We need the bottom plate for a welded machine bed, which is built in two halves of 2700 mm. Take x from the middle of a half and y from the outer face of the bed's front wall. The rear wall's outer face is at y 1080. Both walls and the cross ribs are welded on top.

Eight M24 levelling bolts carry each half, at x ±340 and ±1020, y −40 and 1120. They must be reachable with a spanner once the walls are up, and each has a locknut above the plate. With only half of the feet bearing, one bolt takes 15 kN. A chip conveyor is tied down by one M12 screw near the bed's outer end, 1280 from the middle of the half, at y −50.

Oil and coolant drip here. 60 a year.

The bolts stand 40 outside the walls, so the plate has to reach past them and carry them in bending. I make it 2700 by 1240, which leaves 80 outside each wall, from 31.75 mm S235 that welds readily to the rest of the bed.

At 15 kN the moment at the wall is 15 × 40 = 600 Nm. Over a strip 120 wide that gives 600,000 / (120 × 31.75² / 6) = 30 MPa. The thickness also gives the M24 threads 1.3 diameters, so the plate itself is tapped and needs no welded nuts.

It is a flat profile cut from plate, with ten tapped holes. The M12 hole is repeated at both ends, though each half uses only one. That way the same plate serves left and right, and nobody can weld in the wrong one. It is painted after welding.

The model, in CadQuery:

```python
"""Sole plate. Its underside is z = 0. The front wall's outer face lies at y = 480 here, so every y is 480 more than in the brief."""

import cadquery as cq

PLATE_32 = 31.75
BED_HALF = 2700
SOLE_Y = (400, 1640)
FOOT_XS = (-1020, -340, 340, 1020)
FOOT_YS = (440, 1600)
TIE_X = 2630
TIE_Y = 430
SIDES = (-1, 1)


def make_sole_plate():
    plate = (
        cq.Workplane("XY")
        .box(BED_HALF, SOLE_Y[1] - SOLE_Y[0], PLATE_32, centered=(True, False, False))
        .translate((0, SOLE_Y[0], 0))
    )
    feet = (
        cq.Workplane("XY")
        .pushPoints([(x, y) for x in FOOT_XS for y in FOOT_YS])
        .circle(24 / 2)
        .extrude(PLATE_32)
    )
    ties = (
        cq.Workplane("XY")
        .pushPoints([(s * (TIE_X - BED_HALF / 2), TIE_Y) for s in SIDES])
        .circle(12 / 2)
        .extrude(PLATE_32)
    )
    return plate.cut(feet).cut(ties)


result = make_sole_plate()
```
